Design the floor of a small classroom buggy, 4,000 a year. Datum: the axis of a 10 mm pen that slides through it; x across, y rearward.

- Side walls: two 3 mm plates each side, from x = ±27.5 to ±33.5. They have slots for 8 x 3 mm tabs at y = ±15, and M3 x 12 screws come in from outside at y = -30.7 and 30, all at the floor's mid-height.
- Inner walls: x = ±19 to ±22, with a 6 mm tab at y = -19 and an M3 screw from below at y = 19. At y = 0 a 19 mm wide servo seat passes down outboard of x = ±19; an M2 screw with its nut reaches in to x = ±15.5.
- A removable 3 mm bar stands at y = -41.5 to -38.5. Its 21 mm stem has a 0.4 mm barb at each end, under the floor. It must click in and pull out by hand, and takes 50 N forward, 10 mm up.
- Line sensor: two M3 screws 14 mm apart, ahead of the pen.

Everything here is an outline or a hole, so I laser-cut 3 mm acrylic. Tabs 67 mm across reach through both side plates. The M3 x 12 screws have 6 mm left inside the floor's edge, so each T-slot has a 2.7 mm web and then the 2.4 mm nut. Wall slots are 3.35 mm wide for thick sheet, with relieved corners against cracks.

The servo seats drop into openings from the side edges, with a pocket inboard for each M2 nut. The pen hole is 10.5 mm.

Two arms cut into the floor catch the bar. They are 20 mm long and taper from 3 to 2 mm. Each bends 0.35 mm over its barb, about 0.4 % strain, which acrylic stands repeatedly.

Ahead of the bar only a lip about 5 mm wide remains. A 50 N push levers on it with 50 x 13/3 = 217 N, so its slot corners are R3. I would test that lip first.

CAD program (FreeCAD, mm):

```python
"""Floor plate."""

import math

import FreeCAD as App
import Part
from FreeCAD import Vector

SHEET = 3
PLAY = 0.25  # of a tab along its slot
SHEET_PLAY = 0.35  # across a slot: extruded sheet is up to 8 % thick, and the cut strays by 0.1
RELIEF_D = 0.8  # in the corners of slots, against cracks
M3, M3_HOLE = 3, 3.4
NUT_AF, NUT_H = 5.5, 2.4  # ISO 4032 M3
T_SLOT_L = 7.5  # from the plate's edge
NUT_WEB = 2.7  # between the floor's edge and a nut
INNER_X = 19  # inner plates: they guide the cell holder
BAY_X = 27.5  # green plates: half the floor's width
OUTER_X = BAY_X + SHEET
TIE_Y = (-30.7, 30)  # side screws
SIDE_TAB_Y, SIDE_TAB = (-15, 15), 8  # the floor's tabs through the green and the outer plate
FOOT_TAB_Y, FOOT_TAB = -19, 6
FOOT_SCREW_Y = 19
FLOOR_FRONT, FLOOR_LIP, FLOOR_REAR = -44.3, 2.6, 39  # 6 behind the rear nuts
PEN_D = 10.5  # a pen of 10 slides in both plates and stands on its tip, on the axle line
SENSOR_Y, SENSOR_PITCH = -10, 14  # the line sensor's two M3 nuts stand between the cell holder and the servos
BAR_Y = -38.5
BAR_STEM = 21
CATCH_L, CATCH_ROOT, CATCH_TIP = 20, 3, 2  # two arms cut into the floor spring over the barbs
CATCH_PLAY, CATCH_SLIT, CATCH_END_GAP = 0.05, 1.2, 1.2
LIP_ROOT_R, CATCH_TIP_R = 3, 1.6  # the floor's lip hangs on the slot's front corners; the catches' tips keep clear of them
MOUNT_W = 19
EAR_NUT_ROOM = (4, 6)  # in the floor
SIDES = (-1, 1)  # the buggy's right, then its left

Z = Vector(0, 0, 1)


def prism(edges):
    """A closed profile, as thick as the sheet."""
    return Part.Face(Part.Wire(edges)).extrude(Z * SHEET)


def joined(arcs):
    """A prism whose corners are arcs, each given by three points, with straight lines between them."""
    edges = []
    for i, (start, middle, end) in enumerate(arcs):
        edges.append(Part.LineSegment(arcs[i - 1][2], start).toShape())
        edges.append(Part.Arc(start, middle, end).toShape())
    return prism(edges)


def outline(*corners):
    """A polygon from (point, corner radius) pairs."""
    points = [Vector(x, y, 0) for (x, y), _ in corners]
    arcs = []
    for i, (_, radius) in enumerate(corners):
        corner = points[i]
        before = (points[i - 1] - corner).normalize()
        after = (points[(i + 1) % len(points)] - corner).normalize()
        half_angle = before.getAngle(after) / 2
        setback = radius / math.tan(half_angle)
        inward = (before + after).normalize()
        middle = corner + inward * (radius / math.sin(half_angle) - radius)
        arcs.append((corner + before * setback, middle, corner + after * setback))
    return joined(arcs)


def mirrored(corners):
    """The other half of an outline that is symmetric about the y axis."""
    return [((-x, y), radius) for (x, y), radius in reversed(corners)]


def rounded_rectangle(length, width, radius):
    """A rectangle about the origin."""
    half = [((length / 2, -width / 2), radius), ((length / 2, width / 2), radius)]
    return outline(*half, *mirrored(half))


def hole(diameter, x, y):
    return Part.makeCylinder(diameter / 2, SHEET, Vector(x, y, 0))


def tab_slot(length, width=SHEET):
    """The slot for a tab of that size, with play and relieved corners."""
    x = (length + PLAY - RELIEF_D / 2) / 2
    y = (width + SHEET_PLAY - RELIEF_D / 2) / 2
    arcs = []
    for centre, angle in (((x, -y), -45), ((x, y), 45), ((-x, y), 135), ((-x, -y), 225)):
        # each relief's centre is half its radius inside both sides of the slot
        arcs.append([
            Vector(*centre, 0) + Vector(math.cos(math.radians(a)), math.sin(math.radians(a)), 0) * (RELIEF_D / 2)
            for a in (angle - 105, angle, angle + 105)
        ])
    return joined(arcs)


def t_slot(length, web):
    """Takes an M3 screw along +x from a plate's edge, and its nut behind a web."""
    screw = Part.makeBox(2 * length, M3 + PLAY, SHEET, Vector(-length, -(M3 + PLAY) / 2, 0))
    nut = rounded_rectangle(NUT_H + PLAY, NUT_AF + PLAY, 0.2)
    nut.translate(Vector(web + (NUT_H + PLAY) / 2, 0, 0))
    return screw.fuse(nut).removeSplitter()


def bar_slot():
    """The slot for the retaining bar's stem, and the slits that free a catch at each end of it."""
    middle, face = BAR_Y - SHEET / 2, BAR_STEM / 2 + CATCH_PLAY
    front, back, root = middle - (SHEET + SHEET_PLAY) / 2, middle + (SHEET + SHEET_PLAY) / 2, middle + CATCH_L
    half = [
        ((face + CATCH_TIP + CATCH_SLIT, front), LIP_ROOT_R), ((face + CATCH_ROOT + CATCH_SLIT, root), 0.5), ((face + CATCH_ROOT, root), 0.5),
        ((face + CATCH_TIP, front + CATCH_END_GAP), CATCH_TIP_R), ((face, front + CATCH_END_GAP), 0.3),
        ((face, root), 0.5), ((face - CATCH_SLIT, root), 0.5), ((face - CATCH_SLIT, back), 0.3),
    ]
    return outline(*half, *mirrored(half))


front_right, rear_right = Vector(-BAY_X, FLOOR_FRONT, 0), Vector(-BAY_X, FLOOR_REAR, 0)
front_left, rear_left = Vector(BAY_X, FLOOR_FRONT, 0), Vector(BAY_X, FLOOR_REAR, 0)
floor = prism([
    Part.LineSegment(front_right, rear_right).toShape(),
    Part.LineSegment(rear_right, rear_left).toShape(),
    Part.LineSegment(rear_left, front_left).toShape(),
    Part.Arc(front_left, Vector(0, FLOOR_FRONT - FLOOR_LIP, 0), front_right).toShape(),
])
rear_corners = [
    e for e in floor.Edges
    if e.BoundBox.ZLength > SHEET / 2 and e.CenterOfMass.y > FLOOR_REAR - 0.01
]
floor = floor.makeFillet(2, rear_corners)

tabs = [
    rounded_rectangle(2 * (OUTER_X + SHEET), SIDE_TAB, 0.5).translated(Vector(0, y, 0))
    for y in SIDE_TAB_Y
]
plate = floor.multiFuse(tabs).removeSplitter()

cuts = [bar_slot(), hole(PEN_D, 0, 0)]
for side in SIDES:
    cuts.append(hole(M3_HOLE, side * SENSOR_PITCH / 2, SENSOR_Y))
    for y in TIE_Y:
        slot = t_slot(T_SLOT_L, NUT_WEB).rotated(Vector(0, 0, 0), Z, 90 + 90 * side)
        cuts.append(slot.translated(Vector(side * BAY_X, y, 0)))
    slot = tab_slot(FOOT_TAB).rotated(Vector(0, 0, 0), Z, 90)
    cuts.append(slot.translated(Vector(side * (INNER_X + SHEET / 2), FOOT_TAB_Y, 0)))
    cuts.append(hole(M3_HOLE, side * (INNER_X + SHEET / 2), FOOT_SCREW_Y))
    # takes the servo's seat and its lower ear
    slot = tab_slot(MOUNT_W, 2 * (BAY_X - INNER_X)).rotated(Vector(0, 0, 0), Z, 90)
    cuts.append(slot.translated(Vector(side * BAY_X, 0, 0)))
    room = rounded_rectangle(2 * EAR_NUT_ROOM[0], EAR_NUT_ROOM[1], 1.5)
    cuts.append(room.translated(Vector(side * INNER_X, 0, 0)))

result = plate.cut(cuts).removeSplitter()
Part.show(result)
```
